We need the posts that hold the first equipment deck over the chassis of a serving robot. Four stand at the corners of a 288 x 280 mm rectangle. Take the chassis plate's top as datum. The plate is 10 mm thick, with a 9 mm plain hole on each post's axis. The deck is 2 mm sheet, its underside at 274 mm, with an 8.4 mm hole on the same axis. A post of the next tier stands on the deck there and has to be held by the same joint.

With a guest leaning on a full tray, the worst post takes about 450 N of compression or 200 N of pull, and 20 N sideways at the top. Stay within 20 mm of the axis, because caster mountings are close by. Indoors, with damp from mopping. 600 a year.

The loads are small, so stiffness and quick assembly decide this post. I use 14 mm hexagon bar in free-cutting steel, sawn, faced to 274 mm and tapped M8 at both ends, then zinc-plated against the damp. The flats give a spanner its grip, so no flats need milling.

At the threaded ends about 120 mm² is left round the hole, and 450 N makes less than 4 MPa there. With both ends clamped, 20 N sideways moves the top by about 0.07 mm. A plain 8 mm rod would carry the load too, but it has no shoulder to clamp the sheet against.

Each thread is 18 mm deep, and the drill runs on past it so that the tap doesn't bottom. That takes a screw from below through the 10 mm plate. On top it takes half of a stud that goes through the deck into the next post. Both ends are alike, so the post can't be fitted upside down.

The model, in CadQuery:

```python
"""Lower pillar."""

import math
import cadquery as cq

PITCH = {3: 0.5, 4: 0.7, 5: 0.8, 6: 1, 8: 1.25, 10: 1.5}
CHASSIS_Z = 64
CHASSIS_T = 10
FLOOR = CHASSIS_Z + CHASSIS_T  # the top of the chassis plate
MID_Z = 348
PILLAR_AF = 14
PILLAR_TAP = 18


def turned(*profile):
    """Revolves a closed (radius, z) outline about z."""
    return cq.Workplane("XZ").polyline(profile).close().revolve(360, (0, 0), (0, 1))


def tapped(size, depth):
    """A blind thread, and its tap drill's hole beyond, entering against z."""
    core, deep = (size - PITCH[size]) / 2, drill_depth(size, depth)
    return turned((0, 1), (size / 2, 1), (size / 2, -depth), (core, -depth), (core, -deep), (0, -deep - 0.6 * core))


def drill_depth(size, depth):
    return depth + math.ceil(3 * PITCH[size])


length = MID_Z - FLOOR

hole = tapped(8, PILLAR_TAP)

result = (
    cq.Workplane("XY")
    .polygon(6, PILLAR_AF / math.cos(math.pi / 6))
    .extrude(length)
    .cut(hole.translate((0, 0, length)))
    .cut(hole.rotate((0, 0, 0), (1, 0, 0), 180))
)
```
